Upper shell of a 10 kg drone battery. Datum: pack centre, on the lower shell's flange; x forward, z up.

- Flange: 108 × 320 mm, plus a rear nose to x −95, 118 mm wide at its end.
- A foam ring on the flange's edge seals at 1.2 mm.
- The flange has screw holes from below at (±36, ±153) and (−61, ±63).
- Contents reach z 36.
- Handle: M5 screws at (0, ±104). Lifting with a jerk: 300 N.
- Switch button: 12 mm, at (32, 0), ending at z 69, to stand 1 mm proud. Its O-ring, at z 65, seals in the cap.
- Latch pawl behind the nose: 16 mm wide, on a 3 mm pin along y at x −106, z 32.
- Lithium cells inside; rain and hosing outside.
- 20,000 a year.

Cells inside call for a flame-retardant plastic, and a dropped pack for a tough one: PC-ABS V0. The shell is injection moulded with 2.5 mm walls, 1.5° of draft and a rounded top edge. Its top is at z 68, so the button stands 1 mm proud.

Sealing must not depend on screw torque. Six bosses end in collars 1.2 mm long that land on the flange and stop the foam at its working gap. Small ribs tie the bosses to the outer wall. Run straight up, the bosses would stand up to 1.3 mm out of the rounded edge, and the two ribs in the nose 0.8 mm out of its sides, so I end both within the wall's thickness and the outside stays smooth.

The foam does not seal the screws: six stand inside its ring, and the handle's two pass through the roof, so hosed water would creep in along all eight. I have them set in neutral silicone sealant of the alkoxy kind, which does not craze PC-ABS: the six under their heads and the handle's two round their shanks in the roof.

The handle puts 150 N on each M5 screw. I thicken the roof to 4.5 mm there, with a wide cone that spreads the pull into the thinner wall. A short collar under the button's hole gives the O-ring its bore.

Two cheeks stand out from the nose, 16.4 mm apart, and hold the pawl. They follow the mould's opening direction; only the pin's cross hole is drilled afterwards, which avoids a slide.

A failing cell gives off tens of litres of gas, which can burst a sealed pack. The roof therefore has a 20 mm hole at (−50, 0), between handle and latch, for a bought pack vent that breathes through a membrane and bursts open at about 10 kPa. The vent's flange seals on the flat roof, and below it 29.5 mm are free above the contents.

The part in build123d (millimetres):

```python
"""Battery cap, drawn in the drone's coordinates: the brief's datum lies at (-187, 0, 600), with the same axes."""

import math
from collections import namedtuple
from build123d import *

UP = (0, 0, 1)
DOWN = (0, 0, -1)
FORE = (1, 0, 0)
LEFT = (0, 1, 0)
RIGHT = (0, -1, 0)
ORIGIN, BOTH, CUT = (0, 0, 0), (1, -1), Mode.SUBTRACT
Hole = namedtuple("Hole", "at along d depth tap ream sink pitch", defaults=(0, 0, 0, 0))
CLEAR_M5 = 5.5
PILOT = 2.4  # for 2.9 thread-forming screws
WALL = 2.5
GASKET_GAP = 1.2
LID_PIN_D = 3
BATTERY_X = -187
BATTERY_L = 106
BATTERY_CAP_W = 320
BATTERY_SPLIT = 600
BATTERY_TOP = 668
BATTERY_NOSE = -282
BATTERY_SCREWS = [(BATTERY_X + x * 36, y * 153) for x in BOTH for y in BOTH] + [(-248, side * 63) for side in BOTH]
CAP_LOW = BATTERY_SPLIT + GASKET_GAP
HANDLE_Y = 104
HANDLE_PAD = 4.5
PAWL_X = -293
PAWL_Z = 632
PAWL_W = 16
BUTTON_X = BATTERY_X + 32
BUTTON_D = 12
PACK_VENT = (BATTERY_X - 50, 0)  # on the flat roof between handle and latch
PACK_VENT_D = 20


def slope(angle):
    return math.tan(math.radians(angle))


def facing(at, way):
    """The plane through a point that looks along a direction; its own X is X, or Y if it looks along X."""
    way = Vector(way).normalized()
    side = Vector(LEFT if abs(way.X) > 0.99 else FORE)
    return Plane(origin=at, x_dir=side - way * side.dot(way), z_dir=way)


def oblong(w, h, r=0):
    with BuildSketch(mode=Mode.PRIVATE) as sketch:
        if 2 * r >= min(w, h):
            SlotOverall(max(w, h), min(w, h), rotation=90 * (h > w))
        elif r:
            RectangleRounded(w, h, r)
        else:
            Rectangle(w, h)
    return sketch.sketch


def outline(points, r=0):
    """A closed outline with rounded corners; a third number gives a corner its own radius."""
    turning = sum(a[0] * b[1] - a[1] * b[0] for a, b in zip(points, points[1:] + points[:1]))
    with BuildSketch(mode=Mode.PRIVATE) as sketch:
        Polygon(*[p[:2] for p in points[::1 if turning > 0 else -1]], align=None)
        for p in points:
            if radius := p[2] if len(p) > 2 else r:
                fillet(sketch.vertices().sort_by_distance((*p[:2], 0))[0], radius)
    return sketch.sketch


def mirrored(half):
    """The corners of an outline that is symmetric about X, from those on its +Y side."""
    return half + [(p[0], -p[1], *p[2:]) for p in half[::-1] if p[1]]


def inset(sketch, by):
    return Sketch([Face(sketch.face().outer_wire().offset_2d(-by, Kind.INTERSECTION))]) if by else sketch


def prism(plane, sketch, depth, draft=0, mode=Mode.ADD, both=False):
    """A sketch extruded from a plane, narrowing by its draft."""
    solid = extrude(sketch, amount=depth, taper=draft, mode=Mode.PRIVATE).solid()
    if both:
        solid = solid.fuse(solid.mirror(Plane.XY))
    return add(plane.location * solid, mode=mode)


def block(at, way, w, h, depth, r=0, draft=0, mode=Mode.ADD, both=False):
    """A rounded block or pocket; with a negative draft it widens."""
    if draft < 0:
        grow = depth * slope(-draft)
        return block(Vector(at) + Vector(way) * depth, -Vector(way), w + 2 * grow, h + 2 * grow, depth, r and r + grow, -draft, mode)
    return prism(facing(at, way), oblong(w, h, r), depth, draft, mode, both)


def post(at, way, d, depth, draft=0, mode=Mode.ADD):
    """A round boss or hole, narrowing by its draft."""
    plane = facing(at, way)
    return add(Solid.make_cone(d / 2, max(d / 2 - depth * slope(draft), 0), depth, plane) if draft else Solid.make_cylinder(d / 2, depth, plane), mode=mode)


def revolved(profile, at, way):
    return facing(at, way).location * revolve(Plane.XZ * outline(profile), Axis.Z, mode=Mode.PRIVATE)


def turned(profile, at=ORIGIN, way=UP, mode=Mode.ADD):
    """A profile of radii and heights, revolved."""
    return add(revolved(profile, at, way), mode=mode)


def drilled(holes):
    """Drilled holes with their points; a thread stops three pitches short of the hole's end."""
    tools = []
    for h in holes:
        r = (h.ream or h.d) / 2
        wall = [(h.tap / 2, 0), (h.tap / 2, thread_depth(h)), (r, thread_depth(h))] if h.tap else [(r, 0)]
        if h.sink:
            wall[:1] = [(h.sink / 2, 0), (wall[0][0], h.sink / 2 - wall[0][0])]
        tools.append(revolved([(0, 0), *wall, (r, h.depth), (0, h.depth + 0.3 * h.d)], h.at, h.along))
    add(tools, mode=CUT)


def thread_depth(hole):
    return round(hole.depth - 3 * (hole.tap - hole.d), 1)


def battery_plan():
    front, back, side = BATTERY_X + BATTERY_L / 2 + 1, BATTERY_X - BATTERY_L / 2 - 1, BATTERY_CAP_W / 2
    return outline(mirrored([(front, side), (back, side), (back, 72, 4), (BATTERY_NOSE, 59)]), 12)


CAP_HOLES = [Hole((PAWL_X, 13, PAWL_Z), RIGHT, LID_PIN_D, 27)]
cast = False

high = BATTERY_TOP - BATTERY_SPLIT
def skin(wall):
    with BuildPart(mode=Mode.PRIVATE) as body:
        prism(Plane.XY.offset(CAP_LOW), inset(battery_plan(), wall), BATTERY_TOP - CAP_LOW - wall, 1.5)
        fillet(body.edges().group_by(Axis.Z)[-1], 8 - wall)
    return body.part
with BuildPart() as cap:
    add(skin(0))
    for side in BOTH:
        block((PAWL_X + 3, side * (PAWL_W / 2 + 2.1), CAP_LOW), UP, 21, 3.8, 55, 0, 0.6)
    add(skin(WALL), mode=CUT)
    middle = skin(WALL / 2)
    for x, y in BATTERY_SCREWS:  # inside the foam ring, so their heads are set in sealant
        with BuildPart():  # boss and rib end within the wall, and leave the outside smooth
            post((x, y, CAP_LOW), UP, 6, high - GASKET_GAP - 1.5, -0.5)
            block((x, y + math.copysign(3.4, y), CAP_LOW), UP, 2, 2.6, high - 7, 0, -0.5)
            add(middle, mode=Mode.INTERSECT)
        post((x, y, BATTERY_SPLIT), UP, 5.4, GASKET_GAP)
        post((x, y, BATTERY_SPLIT), UP, PILOT, 14, 0.5, CUT)
    for side in BOTH:
        post((BATTERY_X, side * HANDLE_Y, BATTERY_TOP - WALL), DOWN, 44, HANDLE_PAD - WALL, 75)
        post((BATTERY_X, side * HANDLE_Y, BATTERY_TOP), DOWN, CLEAR_M5, HANDLE_PAD, -2, CUT)
    post((BUTTON_X, 0, BATTERY_TOP - WALL), DOWN, BUTTON_D + 4.4, 4, 1)
    turned([(0, 0), (BUTTON_D / 2 + 0.17, 0), (BUTTON_D / 2 + 0.23, 5.5), (BUTTON_D / 2 + 0.8, WALL + 4), (0, WALL + 4)], (BUTTON_X, 0, BATTERY_TOP), DOWN, CUT)
    post((*PACK_VENT, BATTERY_TOP), DOWN, PACK_VENT_D, WALL, -2, CUT)
    if not cast:
        drilled(CAP_HOLES)

result = cap.part
```
